- Fingers of a robot claw, two alike and opposed; they must close with parallel faces.
- Datum: the crank pin, M3; x forward, y outward.
- The crank is 31 mm long. A pair of links, also 31 mm, pivots on the frame 18.5 mm ahead of the crank's pivot and 9 mm inward, and meets the finger on a second M3 pin.
- Each pivot has up to 0.14 mm of play.
- Shut, the claw's centre line lies 14 mm inward of the crank pin.
- Between upper and lower links there are 6 mm for the finger.
- Wide open, the frame's edge stands 4.3 mm behind the crank pin.
- It grips blocks about 45 mm ahead of the pin, and round handles of some 16 mm further back, with up to 12 N.
- 2,000 claw fingers a year, two to a claw.

I build each finger from two 3 mm aluminium plates, which fill the 6 mm. One laser-cut outline then serves all four places in a claw, turned over for the other side. A screw near the tip ties the pair together.

A true parallelogram would put the link's pin at (18.5, -9). I put it at 18.7, which toes the finger in by about 1°. As the claw grips, the load takes up the pivots' play and the faces come parallel. Both pivots are reamed to 3.05 mm in a jig.

The pad, 41.5 to 50 mm ahead, has five serrations. Behind it the inner edge steps back by 3.8 mm, so a round handle lies in a hollow and cannot slip forward. The neck there is 5.9 mm deep; 12 N at the pad gives it about 8 MPa.

The heel reaches only 3.5 mm behind the crank pin, and so clears the frame by 0.8 mm with the claw wide open.

The part in CadQuery (millimetres):

```python
"""Finger. One of a finger's two plates; the other finger takes the same plates turned over."""

import math
import cadquery as cq

M3_HOLE = 3.2
M3_FIT = 3.05  # reamed where an M3 screw is a pivot
CLAW_T = 3
GEAR_X = 26.5
MODULE = 1.5
TEETH = 18
CRANK_L = 31
CRANK_END_R = 4.75
LINK_X, LINK_Y = 45, 4.5  # the links' pivots on the frame
FINGER_TIP_HOLE, FINGER_L = (45.5, -9), 50.5  # from the crank pin; y is outward
FINGER_BACK, FINGER_RECESS, FINGER_KNEE_R = -4.3, -10.2, 3.3
FINGER_NECK, FINGER_BLEND, FINGER_TIP_R = 23, 20, 5.7
FINGER_HEEL = 3.5  # behind the crank pin: it clears the frame with the claw wide open
PAD_FROM, PAD_TEETH, PAD_PITCH, PAD_DEPTH = 41.5, 5, 1.7, 0.6
TOE = 0.2  # a finger's knee lies this far beyond a true parallelogram: gripping takes up the pivots' play, and the pads come parallel
CRANK_PINCH = 1
GEAR_Y = MODULE * TEETH / 2
LINK_PIVOT = (LINK_X - GEAR_X, LINK_Y - GEAR_Y)  # from the crank's hub
KNEE = (LINK_PIVOT[0] + TOE, LINK_PIVOT[1])  # the links' pin in a finger
PAD_Y = -GEAR_Y - CRANK_L * math.sin(math.radians(CRANK_PINCH))


def polar(radius, degrees, centre=(0, 0)):
    angle = math.radians(degrees)
    return centre[0] + radius * math.cos(angle), centre[1] + radius * math.sin(angle)


lean = math.degrees(math.atan2(KNEE[1], KNEE[0]))
knee_in = polar(FINGER_KNEE_R, lean - 90, KNEE)
knee_out = polar(FINGER_KNEE_R, -50, KNEE)
serration = [(PAD_FROM + PAD_PITCH * k / 2, PAD_Y + PAD_DEPTH * (k % 2)) for k in range(2 * PAD_TEETH + 1)]
heel_centre = polar((CRANK_END_R - FINGER_HEEL) / math.cos(math.radians(lean)), lean)
heel = [polar(CRANK_END_R, lean + turn, heel_centre) for turn in (95, 180, -85)]

finger = (
    cq.Workplane("XY")
    .moveTo(*heel[0])
    .threePointArc(heel[1], heel[2])
    .lineTo(*knee_in)
    .threePointArc(polar(FINGER_KNEE_R, -90, KNEE), knee_out)
    .lineTo(FINGER_NECK, FINGER_RECESS)
    .lineTo(PAD_FROM - 3, FINGER_RECESS)
    .polyline(serration, includeCurrent=True)
    .lineTo(FINGER_L, FINGER_TIP_HOLE[1] - 1)
    .radiusArc((FINGER_TIP_HOLE[0] - 0.5, FINGER_BACK), -FINGER_TIP_R)
    .lineTo(FINGER_NECK, FINGER_BACK)
    .close()
    .extrude(CLAW_T)
)
finger = (
    finger.edges("|Z")
    .edges(cq.selectors.NearestToPointSelector((FINGER_NECK, FINGER_BACK, CLAW_T / 2)))
    .fillet(FINGER_BLEND)
)
finger = (
    finger.faces(">Z")
    .workplane(origin=(0, 0, 0))
    .pushPoints([(0, 0), KNEE])
    .hole(M3_FIT)
    .pushPoints([FINGER_TIP_HOLE])
    .hole(M3_HOLE)
)

result = finger
```
